Under each rotor motor of a quadcopter is a round bay with its speed controller. Your part closes that bay from below, holds the controller and takes away its heat. Origin on the motor's axis, x outward along the arm.

The bay has a recess 85.2 mm across and 3 mm deep, with four M3 threads on a 37 mm radius at 45°. The controller is potted to IP67, measures 40 (x) by 70 mm and sits on a 0.5 mm thermal pad. It has four M3 threads, 6 mm deep, on a 15 mm radius at 45°. A 12 mm navigation light shines down at x 31.

Rain comes through the motor and drips from two holes at (27, 13) and (-27, -13); it must get out. Folded arms are handled and packed, so nothing should stick out below. Make 400 a year.

Heat decides the material: 6061 aluminium spreads it from the pad to the outer face, in the rotor's wash. The part is flat, so it is cut from 3 mm sheet, countersunk, tumbled and anodised.

The disc is 85 mm across, 0.1 mm clear all round in its recess, and its thickness fills the recess flush. All eight screws are countersunk M3. A 6.8 mm sink in 3 mm sheet leaves 1.2 mm of straight hole under the cone. An M3 x 8 screw then reaches 4.5 mm into the controller through lid and pad.

The light gets a 12 mm hole at x 31. A 4 mm drain sits at (-30, -14), almost under one of the drips and clear of the controller's edge at x -20. Water from the other reaches it round the controller's ends. Under the pad the lid has no holes but those for the controller's screws. The pad would cover any vents there, so they would vent nothing, and five of 7 mm would cost it 192 of its 2800 mm² of contact, or 7%.

The model, in build123d:

```python
"""Mount lid. The controller's heat sink; z = 0 is its outer face."""

import math
from build123d import *

CLEAR = {2: 2.3, 2.5: 2.7, 3: 3.2, 4: 4.3, 5: 5.3, 6: 6.4}
LID_D = 85
LID_THICK = 3
LID_SCREW_R = 37
ESC_SCREW_R, LIGHT_X, LIGHT_D = 15, 31, 12
DRAIN, DRAIN_D = (-30, -14), 4  # lets out the rain that comes in through the motor
DOWN = (0, 0, -1)


def ring_of(radius, count, start=0):
    return [(radius * math.cos(math.radians(start + 360 * k / count)), radius * math.sin(math.radians(start + 360 * k / count))) for k in range(count)]


def holes(places, d=CLEAR[3]):
    with Locations(*places):
        Circle(d / 2, mode=Mode.SUBTRACT)


LID_SCREWS = ring_of(LID_SCREW_R, 4, 45)
ESC_SCREWS = ring_of(ESC_SCREW_R, 4, 45)
SINK_D = 6.8  # for ISO 10642 M3

with BuildPart() as lid:
    with BuildSketch():
        Circle(LID_D / 2)
        holes([(LIGHT_X, 0)], LIGHT_D)
        holes([DRAIN], DRAIN_D)
    extrude(amount=LID_THICK)
    with Locations(*[Plane((x, y, 0), z_dir=DOWN) for x, y in LID_SCREWS + ESC_SCREWS]):
        CounterSinkHole(CLEAR[3] / 2, SINK_D / 2, counter_sink_angle=90)

result = lid.part
```
